A robot's last reducer carries a 6 kg spray gun through this adapter, whose tool side must follow ISO 9409-1-40-4-M6 and lie 13 mm in front of the reducer's output face. That output is Ø48, with a Ø30 recess 2 mm deep, four M4 threads on Ø16 and a slip hole for a Ø3 dowel 19.5 mm from the axis; the fixed case round it is Ø76 and lies 1 mm farther back. Peak torques are 18 N m about the axis and 43 N m across it, in paint mist. A 6.35 mm gauge must find the zero position at the rim; 200 a year.

Threads that see many gun changes call for steel, so the flange is turned from C45 bar, then drilled, tapped and reamed, and the notch is milled.

The tool side has the standard's Ø50 rim, a Ø25 recess, four M6 on Ø40 and a Ø6 pin hole. The recess is 10.5 mm deep. It sinks the M4 heads and leaves 6.5 mm free above them for the gun's spigot. A 1.8 mm spigot of Ø29.96 centres the back in the reducer. A 2 mm one would be as long as the reducer's recess is deep, with no room left at its end, so it could touch bottom and hold the flange off the output's Ø48 face. At 1.8 mm it keeps 0.2 mm of room, enough for an error of 0.1 mm in each of the two depths.

The dowel could carry the full 18 N m alone: 18 / 0.0195 = 923 N, or 131 MPa in shear. Across the axis, the screws see roughly 43 / (4 × 0.024) = 450 N each.

A Ø72 collar, 7 mm thick, covers the gap round the output and carries the notch for the gauge.

CAD program (FreeCAD, mm):

```python
"""Tool flange."""

import math
import FreeCAD as App
import Part
from FreeCAD import Vector

INCH = 25.4
CLEARANCE = {3: 3.4, 4: 4.5, 5: 5.5, 6: 6.6, 8: 9, 10: 11, 12: 13.5, 16: 17.5}
DRILL_POINT = 140
LEAD_IN = 0.5  # chamfer on seats, spigots and shaft ends
PLAY = 0.04  # comes off a spigot or shaft that slides into an H7 seat
PRESS = 0.02  # comes off a seat that a bearing or dowel is pressed into
NOTCH_W, NOTCH_IN = 0.25 * INCH, 4


def polar(r, angle):
    return r * math.cos(math.radians(angle)), r * math.sin(math.radians(angle))


def ring(d, count, start=0):
    return [polar(d / 2, start + 360 * k / count) for k in range(count)]


FLANGE_OUT = 120
J6_GEAR_OUTPUT = (48, -6, 9)  # (diameter, from, to); z = 0 is the face that the case seats on, and the output looks to +z
TILT_NOSE = 98
TOOL_T = FLANGE_OUT - TILT_NOSE - J6_GEAR_OUTPUT[2]
TOOL_FLANGE, TOOL_RECESS = [(30 - PLAY, -1.8, 0), (72, 0, TOOL_T - 6), (50 - PRESS, TOOL_T - 6, TOOL_T)], (25, 10.5)  # ISO 9409-1-40-4-M6, with 6.5 free above the screw heads; the spigot ends 0.2 above the floor of the reducer's recess


def revolved(corners):
    """(radius, z) corners turned about the z axis."""
    points = [Vector(r, 0, z) for r, z in corners]
    section = Part.Face(Part.makePolygon(points + points[:1]))
    return section.revolve(Vector(0, 0, 0), Vector(0, 0, 1), 360)


def profile(steps, edge=LEAD_IN):
    """The (radius, z) corners along steps of (diameter, from, to), with every edge that stands out broken."""
    corners = []
    for k, (d, start, end) in enumerate(steps):
        for z, way, other in ((start, 1, k - 1), (end, -1, k + 1)):
            rise = (d - steps[other][0]) / 2 if 0 <= other < len(steps) else d
            if rise > edge:
                corners += [(d / 2 - edge, z), (d / 2, z + way * edge)][::way]
            else:
                corners.append((d / 2, z))
    return corners


def turned(steps):
    """A round body from its outer steps."""
    return revolved(profile(steps) + [(0, steps[-1][2]), (0, steps[0][1])])


def seat(z, d, depth):
    """A bore with a lead-in."""
    bore = revolved([(0, 0), (d / 2 + LEAD_IN, 0), (d / 2, -LEAD_IN), (d / 2, -depth), (0, -depth)])
    return bore.translated(Vector(0, 0, z))


def point_of(d, angle=DRILL_POINT):
    return d / 2 / math.tan(math.radians(angle / 2))


def reamed(placement, d, depth):
    """A blind hole is drilled 2 deeper than it is reamed."""
    core = d / 2 - 0.1
    hole = revolved([
        (0, 0), (d / 2 + LEAD_IN, 0), (d / 2, -LEAD_IN), (d / 2, -depth),
        (core, -depth), (core, -depth - 2), (0, -depth - 2 - point_of(2 * core)),
    ])
    return hole.transformed(placement.toMatrix())


def notched(z, r, depth):
    """A notch in the -x side of a rim of radius r, cut down from z. An axis stands at its zero when a gauge enters the notches of both its links."""
    half, low = NOTCH_W / 2, z - depth
    outer, inner = -r - NOTCH_W, -r + NOTCH_IN - half
    a, b = Vector(outer, -half, low), Vector(inner, -half, low)
    c, d = Vector(inner, half, low), Vector(outer, half, low)
    outline = Part.Wire([
        Part.LineSegment(a, b).toShape(),
        Part.Arc(b, Vector(inner + half, 0, low), c).toShape(),
        Part.LineSegment(c, d).toShape(),
        Part.LineSegment(d, a).toShape(),
    ])
    return Part.Face(outline).extrude(Vector(0, 0, depth))


flange = turned(TOOL_FLANGE)
flange = flange.cut(seat(TOOL_T, *TOOL_RECESS))

# The holes that the screws pass
for x, y in ring(16, 4):
    flange = flange.cut(Part.makeCylinder(CLEARANCE[4] / 2, TOOL_T + 2 - TOOL_RECESS[1], Vector(x, y, -2)))

# M6 threads that run right through
for x, y in ring(40, 4, 45):
    flange = flange.cut(Part.makeCylinder(6 / 2, TOOL_T, Vector(x, y, 0)))

TOOL_PIN = App.Placement(Vector(0, 20, TOOL_T), App.Rotation())
J6_PIN = App.Placement(Vector(0, -19.5, 0), App.Rotation(Vector(1, 0, 0), 180))  # pressed into the tool flange, it slides into the reducer's output
flange = flange.cut(reamed(TOOL_PIN, 6, 7))
flange = flange.cut(reamed(J6_PIN, 3 - PRESS, 8 / 2 + 1))

flange = flange.cut(notched(TOOL_FLANGE[1][2], TOOL_FLANGE[1][0] / 2, 3))

result = flange
Part.show(result)
```
